- The part closes the top of a machine hood at the front or rear. It carries the roof's edge and the top of a window pane or wall.
- Datum: the middle of its length, and the roof sheet's underside, which rests on it.
- Corner posts stand with their facing sides 658 mm to each side.
- M5 screws hold the pane from outside: at −555, −185, 0, 185 and 555 mm, 14 mm down, and at 165 and 585 mm, 9 mm down; plus is to the right, seen from outside. The pane is taken off for service.
- Two roof beams join its inner side, one 250 mm to one side of the middle, the other 200 mm to the other side. Together they bring at most 200 N.
- The rear window begins 78 mm down.
- Indoors. Make 120 a year.

A light beam with a flat outer face is needed. Square S235 tube, 40 x 40 x 3 mm, sawn to 1,316 mm, fits between the posts and is coated with the hood after welding.

If all 200 N stood at mid-span, the moment would be 200 × 1,316 / 4 = 65,800 N mm. With a section modulus of 4,800 mm³ that is 14 MPa, and the rail sags about 0.5 mm. The tube ends 38 mm above the window.

A 3 mm wall gives an M5 screw fewer than four turns, too few for a pane that comes off repeatedly. The seven holes are therefore 7 mm, for blind rivet nuts, and go through the outer wall only. Their places follow the pane, including the two that sit 5 mm higher.

The part in build123d (millimetres):

```python
"""Roof cross rail. The bars along the front and rear, drilled for the panes' rivet nuts; level is the holes' height over the bar's middle.
The origin is the middle of the tube, 20 mm below the roof sheet's underside; the outer face looks toward -Y."""

from build123d import *

RIVET_NUT = (7, 11)
RIGHT = (1, 0, 0)
BACK = (0, 1, 0)
CUT = Mode.SUBTRACT
WIDTH = 1440
ROOF = 1800
SKIN = 2
FRAME_X = WIDTH / 2 - SKIN
TUBE = 60
INNER_X = FRAME_X - TUBE
POST = (60, 40)
HOOD_WALL = 3
HOOD_TOP = ROOF - SKIN
HOOD_UNDER = HOOD_TOP - POST[1]
PANE_SCREW_X = (-555, -185, 0, 185, 555)
PANE_SCREW_Z = (1310, 1548, 1784)
SECOND_SCREWS = ((165, 585), 5)  # a little nearer the pane's edge: to the right along its top, on this rail, and to the left along its bottom, on another bar


def span(size):
    """From and to; a single number is a width about the middle."""
    return tuple(sorted(size)) if isinstance(size, tuple) else (-size / 2, size / 2)


def facing(point, way):
    """The place at a point whose Z axis runs along a way."""
    return Plane(point, x_dir=BACK if abs(way[0]) > 0.99 else None if 0.01 < abs(way[0]) else RIGHT, z_dir=way).location


def block(x, y, z, mode=Mode.ADD, radius=0, along=Axis.Z):
    """A block between limits, with its edges along one axis rounded."""
    (x0, x1), (y0, y1), (z0, z1) = span(x), span(y), span(z)
    solid = Solid.make_box(x1 - x0, y1 - y0, z1 - z0, Plane((x0, y0, z0)))
    add(solid.fillet(radius, solid.edges().filter_by(along)) if radius else solid, mode=mode)


def rods(points, way, d, length, mode=Mode.ADD):
    """Round bosses that start at the points."""
    with Locations(*[facing(p, way) for p in points]):
        Cylinder(d / 2, length, align=(Align.CENTER, Align.CENTER, Align.MIN), mode=mode)


def holes(points, way, d, depth):
    rods(points, way, d, depth, CUT)


def tube(x, y, z, wall, along):
    """Square or oblong steel tube between limits."""
    block(x, y, z, radius=1.5 * wall, along=along)
    inside = [(a, b) if axis == along else (a + wall, b - wall) for (a, b), axis in zip(map(span, (x, y, z)), (Axis.X, Axis.Y, Axis.Z))]
    block(*inside, CUT, radius=0.5 * wall, along=along)


def grid(xs, ys, zs):
    """Every point of the given coordinates; each may be one number."""
    xs, ys, zs = ([v] if isinstance(v, (int, float)) else list(v) for v in (xs, ys, zs))
    return [(x, y, z) for x in xs for y in ys for z in zs]


def second_screws(way, z):
    return grid([way * x for x in SECOND_SCREWS[0]], z + way * SECOND_SCREWS[1], 0)


side = POST[1]
level = PANE_SCREW_Z[2] - HOOD_UNDER - POST[1] / 2

with BuildPart() as bar:
    tube(2 * INNER_X, side, side, HOOD_WALL, Axis.X)
    holes([(x, -side / 2, z) for x, z, _ in grid(PANE_SCREW_X, level, 0) + second_screws(1 if level else -1, level)], BACK, RIVET_NUT[0], HOOD_WALL)

result = bar.part
```
